Two rotating nuts, one for a ball screw and one for a spline, drive the same 20 mm shaft at the end of a robot's arm. This part holds both on one axis in the arm's 12 mm floor, which has a 72 mm bore, four M4 threads on an 80 mm circle and a 4 mm dowel 40 mm off the axis, midway between two of the threads. Each nut's fixed ring has a 56 mm spigot 15 mm long, and a flange 72 mm across with six M4 screws on 64 mm. One flange seats on top, facing up, and one below, facing down. From their seats, the screw nut reaches 31 mm inwards and the spline nut 45 mm, and they turn at different speeds. Loads peak at 500 N along the axis and, on the lower nut, 410 N sideways from a belt. Make 60 a year.

The shaft binds if the nuts are out of line, so what matters is one straight 56 mm bore from end to end. I turn the sleeve from 6061 tube and cut that bore in the same clamping as the 72 mm pilot that centres it in the arm.

The nuts reach 31 + 45 = 76 mm towards each other, so 77 mm between the seats leaves 1 mm between them. At 76 mm they would rub.

The wall is 7.7 mm, which is just enough for M4 threads on the 64 mm circle: 2 mm stays inside them and 1.7 mm outside. They are 12 mm deep at each end.

An 88 mm flange, 6 mm thick, rests on the arm's floor. Its four screw heads clear the nut's flange by 0.5 mm. The dowel's hole is 4.2 mm, since the pilot already centres the part and the dowel only sets its angle. Below the floor the sleeve is relieved by 0.6 mm, so it slips in easily.

The part in CadQuery (millimetres):

```python
"""Nut carrier."""

import math
import cadquery as cq


def polar(radius, angle):
    return radius * math.cos(math.radians(angle)), radius * math.sin(math.radians(angle))


def ring_of(pcd, count, start=0):
    return [polar(pcd / 2, start + 360 * k / count) for k in range(count)]


PITCH = {3: 0.5, 4: 0.7, 5: 0.8, 6: 1, 10: 1.5}  # ISO 261
CLEAR = {3: 3.4, 4: 4.5, 5: 5.5, 6: 6.6, 10: 11}  # ISO 273, medium
RUN_OUT = 3  # pitches of drilled hole under a blind thread
LEAD_IN = 0.5
PLAY = 0.02  # comes off every pilot
CLOCKING_HOLE = 4.2  # a dowel beside a pilot only clocks the piece
FLOOR = 12
NUT_RING, NUT_PCD = 56, 64  # both nuts
NUT_SCREWS, NUT_THREAD = ring_of(NUT_PCD, 6), 12
SLEEVE_D, SLEEVE_FLANGE, SLEEVE_FLANGE_T, SLEEVE_H = 72, 88, 6, 77  # nut carrier
SLEEVE_SCREWS, SLEEVE_DOWEL = ring_of(80, 4, 45), (40, 0)


def tapped(wp, size, depth):
    return wp.cboreHole(size - PITCH[size], size, depth, depth + RUN_OUT * PITCH[size])


under, pilot = -SLEEVE_FLANGE_T, -SLEEVE_FLANGE_T - FLOOR
carrier = (
    cq.Workplane("XZ")
    .polyline([
        (NUT_RING / 2, 0),
        (SLEEVE_FLANGE / 2, 0),
        (SLEEVE_FLANGE / 2, under),
        ((SLEEVE_D - PLAY) / 2, under),
        ((SLEEVE_D - PLAY) / 2, pilot),
        ((SLEEVE_D - 0.6) / 2, pilot - 1),
        ((SLEEVE_D - 0.6) / 2, -SLEEVE_H),
        (NUT_RING / 2, -SLEEVE_H),
    ])
    .close()
    .revolve(360, (0, 0), (0, 1))
    .faces("<Z or >Z").edges().chamfer(LEAD_IN)
)

for face, z in ((">Z", 0), ("<Z", -SLEEVE_H)):
    carrier = tapped(carrier.faces(face).workplane(origin=(0, 0, z)).pushPoints(NUT_SCREWS), 4, NUT_THREAD)

carrier = (
    carrier
    .faces(">Z").workplane(origin=(0, 0, 0))
    .pushPoints(SLEEVE_SCREWS).hole(CLEAR[4], SLEEVE_FLANGE_T)
    .faces(">Z").workplane(origin=(0, 0, 0))
    .pushPoints([SLEEVE_DOWEL]).hole(CLOCKING_HOLE, SLEEVE_FLANGE_T)
)

result = carrier
```
